Rubber feet on the front rails of a step ladder must not pull off when it is dragged or lifted, and this pin holds one foot to its rail; two a ladder make 40,000 a year. From outside it passes through a 4 mm rubber wall with an 8 mm hole, then through the rail's 1.3 mm aluminium web with a 5.1 mm hole, and inside it has a 10 mm opening in the rubber to be fastened in. The rail stands on the foot's sole, so the pin carries none of the user's weight, but it must stay tight for years in damp storage although rubber creeps.

Rubber that is clamped creeps, and the joint goes loose. This rivet therefore clamps only metal: an 8 mm shoulder, 4 mm long, passes through the rubber and bears on the web, and the tail is rolled over on the other side. The 12 mm domed head keeps the rubber on without squeezing it.

The tail is 5 mm in diameter with a 3.5 mm bore at its end, so it rolls over with little force and does not crush the thin web. Rolled, it is 7.5 mm wide and fits within the 10 mm opening.

The stepped round shape suits cold heading from C10C steel wire, fast and with almost no waste at this volume. Zinc plating protects it in the damp.

CAD program (OpenSCAD, mm):

```openscad
// Front foot rivet.

$fn = 96;

RAIL_WALL = 1.3;
FOOT_WALL = 4;
PIN_D = 8;
RIVET_R = 0.3;
TAIL_D = 5;
TAIL_BORE = 3.5;
ROLL_D = 7.5;
ROLL_T = 1;
HEAD_D = 12;
CROWN = 2;
LENGTH = FOOT_WALL;  // they clamp the web, not the rubber
GRIP = RAIL_WALL;

head = HEAD_D / 2;
shoulder = PIN_D / 2;
tail = TAIL_D / 2;
bore = TAIL_BORE / 2;
roll = ROLL_D / 2;
seat = -LENGTH - GRIP;
head_r = CROWN - 2 * RIVET_R;
roll_r = ROLL_T - RIVET_R;

// Points of a quarter arc or other arc, from angle a to angle b
function arc(centre, r, a, b, n = $fn / 4) =
    [for (i = [0:n]) let (t = a + (b - a) * i / n) centre + r * [cos(t), sin(t)]];

// Half a shoulder rivet, with its tail rolled over
module half_profile() {
    polygon(concat(
        [[0, CROWN]],
        arc([head - head_r, CROWN - head_r], head_r, 90, 0),
        [[head, 0]],
        arc([shoulder + RIVET_R, -RIVET_R], RIVET_R, 90, 180),
        [
            [shoulder, -LENGTH],
            [tail, -LENGTH],
            [tail, seat],
            [roll, seat]
        ],
        arc([roll - roll_r, seat - ROLL_T + roll_r], roll_r, 0, -90),
        arc([bore + roll_r, seat - ROLL_T + roll_r], roll_r, -90, -180),
        [
            [bore, seat],
            [0, seat + ROLL_T]
        ]
    ));
}

module front_foot_rivet() {
    rotate_extrude() half_profile();
}

front_foot_rivet();
```
